A soft waist belt carries a walking aid on each hip, and something inside it must stop the belt from buckling there. Design that piece.

The belt's outer face has a flat side 56 mm long between two corners of 80 mm radius. Clips bear on the corners, at 54° round from the flat side in front and 45.5° behind. Either can be set 20 mm further round. Together they put up to 3.1 N m into the belt, in the plane of its face.

The piece lies between a 1 mm outer mesh and a foam pad, and is sewn to both. The belt is 70 mm high, and a sewn tape covers 8 mm along its upper and lower edges. Sweat and hand washing are normal. Each belt needs one piece per hip, so 10,000 a year.

The piece has to reach past the middle of both clips at their outer settings. On an 80 mm radius, 20 mm is 14°, so the front clip can sit at 68°. I run the sheet round each corner to 70°, and 3 mm straight on. It is then about 254 mm long and the same at both ends.

The edge tapes leave 54 mm between them. A height of 50 mm keeps the sheet 2 mm clear of the tapes, and so of their seams, above and below.

Polypropylene, 1 mm thick, bends with the belt but is stiff in its own plane. The section modulus is 1 × 50² / 6 = 417 mm³, so 3.1 N m causes 7.4 MPa at most. Water doesn't harm it.

Buckling is the weak spot, not stress. With moduli of 1400 and 500 MPa, a loose flat strip of this section, 195 mm long from clip to clip, buckles sideways at π / 195 × √(1400 × 4.17 × 500 × 16.7) = 112 N mm, or 0.11 N m. So the sheet works only while the tightened belt holds it flat against pad and hip, and no sum here shows that this suffices for 3.1 N m. Try a hand-cut sheet in a worn belt at that load before the die is ordered.

It is die-cut flat and formed hot to the corners. The 2.5 mm corner radii keep it from cutting the mesh. It has no top or bottom, so one shape serves both hips.

CAD program (CadQuery, mm):

```python
"""Stiffener of the left hip, as it lies in the belt: the origin is the middle of the belt, x points to the rear and z up. The shell is the outer mesh."""

from math import cos, radians, sin
import cadquery as cq

BELT_DEPTH, BELT_WIDTH, BELT_CORNER = 216, 330, 80  # over the shell
SHELL_T = 1
STIFFENER_T = 1
STIFFENER_HEIGHT, STIFFENER_ANGLE, STIFFENER_ROUND = 50, 70, 2.5
CORNER_X, CORNER_Y = BELT_DEPTH / 2 - BELT_CORNER, BELT_WIDTH / 2 - BELT_CORNER


def polar(radius, angle):
    return cq.Vector(radius * cos(radians(angle)), radius * sin(radians(angle)))


def on_corner(rear, side, offset, angle, onward=0):
    """A point on a corner, angle from the belt's side, and onward along its tangent."""
    p = polar(BELT_CORNER + offset, angle) + polar(onward, angle + 90)
    return (rear * (CORNER_X + p.y), side * (CORNER_Y + p.x))


OUTER, INNER = -SHELL_T, -SHELL_T - STIFFENER_T
ONWARD = 3

result = (
    cq.Workplane("XY")
    .moveTo(*on_corner(-1, -1, OUTER, STIFFENER_ANGLE, ONWARD))
    .lineTo(*on_corner(-1, -1, OUTER, STIFFENER_ANGLE))
    .threePointArc(on_corner(-1, -1, OUTER, STIFFENER_ANGLE / 2), on_corner(-1, -1, OUTER, 0))
    .lineTo(*on_corner(1, -1, OUTER, 0))
    .threePointArc(on_corner(1, -1, OUTER, STIFFENER_ANGLE / 2), on_corner(1, -1, OUTER, STIFFENER_ANGLE))
    .lineTo(*on_corner(1, -1, OUTER, STIFFENER_ANGLE, ONWARD))
    .lineTo(*on_corner(1, -1, INNER, STIFFENER_ANGLE, ONWARD))
    .lineTo(*on_corner(1, -1, INNER, STIFFENER_ANGLE))
    .threePointArc(on_corner(1, -1, INNER, STIFFENER_ANGLE / 2), on_corner(1, -1, INNER, 0))
    .lineTo(*on_corner(-1, -1, INNER, 0))
    .threePointArc(on_corner(-1, -1, INNER, STIFFENER_ANGLE / 2), on_corner(-1, -1, INNER, STIFFENER_ANGLE))
    .lineTo(*on_corner(-1, -1, INNER, STIFFENER_ANGLE, ONWARD))
    .close()
    .extrude(STIFFENER_HEIGHT / 2, both=True)
    .edges()
    .filter(lambda e: e.Length() < 1.5 * STIFFENER_T)
    .fillet(STIFFENER_ROUND)
)
```
